- Spacer that holds a water and gas joint's round housing to a steel bar beside it, so that the housing cannot turn with the spindle inside.
- The gap is 27.5 mm, from a flat spot on the housing to the bar's near side.
- The spot is 18 mm across, with an M8 thread at its centre. The bar is 20 mm wide, with a 9 mm hole in line.
- Load: normally little. If the joint seizes, 400 N across the spacer, either way, and it must not rock.
- Splashes of cooling water are likely.
- There are two in each machine, so 60 a year.

A screw through the bar into the housing can do the holding, provided something stiff fills the gap. That is a turned tube of 6061-T6, which stands splashes without paint.

It is 16 mm across, so it sits inside the 18 mm spot with 1 mm to spare and stays within the bar's width. The 9 mm bore lets the M8 screw pass freely.

The 400 N acts over 27.5 mm and makes 11 N m at the housing. On this section of 362 mm³ that is 30 MPa, pressing one edge and lifting the other. The screw must hold the lifting edge down: 30 MPa × 137 mm² = 4.1 kN. An M8 tightened to 10 kN does that with margin and puts only 73 MPa on the tube.

The length equals the gap, so tightening does not bend the bar. The ends' outer edges are chamfered 0.5 mm.

The model, in CadQuery:

```python
"""Union stay."""

import cadquery as cq

CLEAR = {3: 3.4, 4: 4.5, 5: 5.5, 6: 6.6, 8: 9, 10: 11, 12: 13.5}  # ISO 273 medium

BAR = 20
BAR_R = 150
UNION_D = 228
SPOT = 1.5  # depth of the spot faces on the drum
STAY_L = BAR_R - BAR / 2 - UNION_D / 2 + SPOT

result = (
    cq.Workplane("XY")
    .circle(16 / 2)
    .extrude(STAY_L)
    .edges("%CIRCLE")
    .chamfer(0.5)
    .faces(">Z")
    .workplane()
    .hole(CLEAR[8])
)
```
